A meter's rotary selector needs a distinct click at each of six positions, 20° apart, and must feel the same in both directions. One piece between the rotor and the front shell is to give it.

Datum: the selector's axis; heights from the shell's floor.
- Rotor hub: ø12 with two flats 9.6 apart, passing through the piece and turning it. With the selector in a position, the flats' normal points at a notch.
- Shell: a fixed ring of 18 notches, 20° apart, R14.2 at their roots and R13.3 at the crests between them, greased.
- Height free between floor and rotor: 2.7 mm.
- Torque to leave a position: 20 to 100 N·mm.
- The piece is dropped into the ring from above, by hand.
- 100,000 a year.

Spring, nose and drive can be one moulding if the material bends often and slides well, so I choose acetal. It is 2.3 mm thick and keeps 0.4 mm of free height.

A ring of 11.7 mm mean radius is cut at two opposite places and carried by a spoke across the middle. That gives four curved arms, 1.4 mm thick and about 15 mm long, each with a round nose of 1.2 mm radius. Two arms lead and two trail whichever way the knob turns, so both directions feel alike.

Riding over a crest bends an arm 0.9 mm, at a strain of 1.5 × 1.4 × 0.9 / 15² ≈ 0.8%. At about 1.5 N on flanks of some 17°, the four noses need about 22 N·mm, and friction adds to it. That is just inside the range, to be confirmed by test. The arms' roots are rounded to 1 mm.

The hub hole follows the rotor's flats with 0.05 mm of play. The noses are bevelled at the front, so the disc finds its way into the notches when dropped in.

CAD program (CadQuery, mm):

```python
"""Detent disc. Flats on the rotor's hub turn it; a nose on each spring arm rides over the shell's greased teeth. Two arms lead and two trail, so it clicks alike both ways. The shell's floor is at z = -12.4, and the rotor lies toward +z."""

import math
import cadquery as cq

INDEX = 20
HUB_D = 12
HUB_FLATS = 9.6
TOOTH_RS, DETENT_ZS = (13.3, 14.2), (-12.2, -9.9)
ARM_R, ARM_T, SPOKE_W, NOSE_D, NOSE_X = 11.7, 1.4, 2.4, 2.4, 13  # the detent's arms; each nose is drawn 0.13 into its notch

front, back = DETENT_ZS
thickness = back - front


def plane():
    return cq.Workplane("XY", origin=(0, 0, front))


def hub(by=0):
    flats = plane().rect(HUB_FLATS + 2 * by, 2 * HUB_D).extrude(thickness)
    body = plane().circle(HUB_D / 2 + by).extrude(thickness).intersect(flats)
    return body.rotate((0, 0, 0), (0, 0, 1), -INDEX / 2)


rim = plane().circle(ARM_R + ARM_T / 2).extrude(thickness)
gap = ARM_R * math.sin(math.radians(INDEX / 2))
spoke = plane().rect(SPOKE_W, 30).extrude(thickness).intersect(rim)
noses = (
    plane()
    .polarArray(NOSE_X - 0.6, -INDEX / 2, INDEX, 2, fill=False)
    .slot2D(1.2 + NOSE_D, NOSE_D)
    .extrude(thickness)
)

disc = (
    rim.cut(plane().circle(ARM_R - ARM_T / 2).extrude(thickness))
    .cut(plane().rect(100, 2 * gap).extrude(thickness))
    .union(spoke)
    .edges("|Z")
    .filter(lambda e: abs(e.Center().x) < SPOKE_W and abs(e.Center().y) < ARM_R)
    .fillet(1)
    .union(hub(1.5))
    .cut(hub(0.05))
    .union(noses)
    .union(noses.rotate((0, 0, 0), (0, 0, 1), 180))
)

# leads the noses in
lead = cq.Solid.makeCone(TOOTH_RS[1] - 0.5, TOOTH_RS[1] + 2.5, 3, pnt=cq.Vector(0, 0, front))
disc = disc.intersect(cq.Workplane(obj=lead))

result = disc
```
